The free end of a vacuum robot's roller runs at 1,300 rpm in a 685 bearing (5 x 11 x 5 mm), and this piece holds that bearing in the left wall of the roller's tunnel, yet drops out by hand with the roller. The wall is 2 mm thick, with a slot open at the bottom that is 15.3 mm wide at the axis and ends 7.6 mm above it in 6 mm corners; a removable guard closes it 12.8 mm below the axis. Inward from the wall's outer face, the bearing fills 0.8 to 5.8 mm, a 14 mm end disc of the roller turns at about 7.6 mm, and the rubber sleeve starts at 8.5 mm; side loads stay under 10 N, hair and grit are everywhere, and 200,000 are needed a year.

Hair winding into the bearing is the real enemy here, more than the load. The bush therefore extends inward as a cup, 19 mm outside and 16 mm inside, ending 7.9 mm from the wall's outer face. The roller's 14 mm disc turns in its mouth with 1 mm all round, so hair has to pass a narrow ring before it reaches the bearing.

The foot is a 2.6 mm plate of the slot's shape with 0.1 mm of play. It can't turn, and it slides down once the guard is off. The guard under its flat lower edge holds it up in use. The cup is wider than the slot, so the bush can't slip out through the wall.

The bearing presses into a 10.94 mm seat against a lip with a 9 mm opening. Acetal slides easily in the slot, ignores damp and gives a little under the press fit. It is injection moulded, with cup and seat formed by one core along the axis.

The model, in FreeCAD:

```python
"""Roller bush. It holds the end bearing and drops into the tunnel's left wall; its cup keeps hair out.

It is drawn in its place in the robot, z up: the wall's outer face is at x = -88.5, +x runs inward, and the roller's axis lies at y = -14.5, z = 20.
"""

import math

import FreeCAD as App
import Part
from FreeCAD import Vector

DRAFT = 0.6
ROLLER = (-14.5, 20)
ROLLER_X = (-82.2, 70)
GUARD_TOP = 7.2
ROLLER_END = -88.5
END_BEARING = (5, 11, 5)

ACROSS = Vector(1, 0, 0)  # profiles in (y, z), heights along x


def hole(d, start, end):
    """A cylinder on the roller's axis, from x = start up to x = end."""
    return Part.makeCylinder(d / 2, end - start, Vector(start, *ROLLER), ACROSS)


def lead_in(d, mouth, size):
    """Chamfer at the mouth of a hole that runs from that height towards -x."""
    return Part.makeCone(d / 2 + size, d / 2 - 0.1, size + 0.1, Vector(mouth, *ROLLER), -ACROSS)


def bush_section(x):
    (y, z), half = ROLLER, END_BEARING[1] / 2 + 2
    points = [(y - half - 0.2, GUARD_TOP), (y + half + 0.2, GUARD_TOP), (y + half, z + half), (y - half, z + half)]
    return Part.Face(Part.makePolygon([Vector(x, *point) for point in points + points[:1]]))


END_BEARING_X = ROLLER_END + 0.8
BUSH_BACK = ROLLER_END + 2.6

_, outside, width = END_BEARING
cup_end = ROLLER_X[0] + 1.6
cup_length = cup_end - BUSH_BACK

plate = bush_section(ROLLER_END).extrude(ACROSS * (BUSH_BACK - ROLLER_END))
top_corners = [e for e in plate.Edges if e.BoundBox.XLength > 1 and e.CenterOfMass.z > ROLLER[1]]
plate = plate.makeFillet(6, top_corners)

cup = Part.makeCone(19 / 2, 19 / 2 - cup_length * math.tan(math.radians(DRAFT)), cup_length, Vector(BUSH_BACK, *ROLLER), ACROSS)

bush = plate.fuse(cup).removeSplitter()
bush = bush.cut(hole(16, END_BEARING_X + width, cup_end))
bush = bush.cut(hole(outside - 0.06, END_BEARING_X, ROLLER_X[0]))
bush = bush.cut(hole(outside - 2, ROLLER_END, ROLLER_X[0]))
bush = bush.cut(lead_in(outside - 0.06, END_BEARING_X + width, 0.4))

result = bush.removeSplitter()
Part.show(result)
```
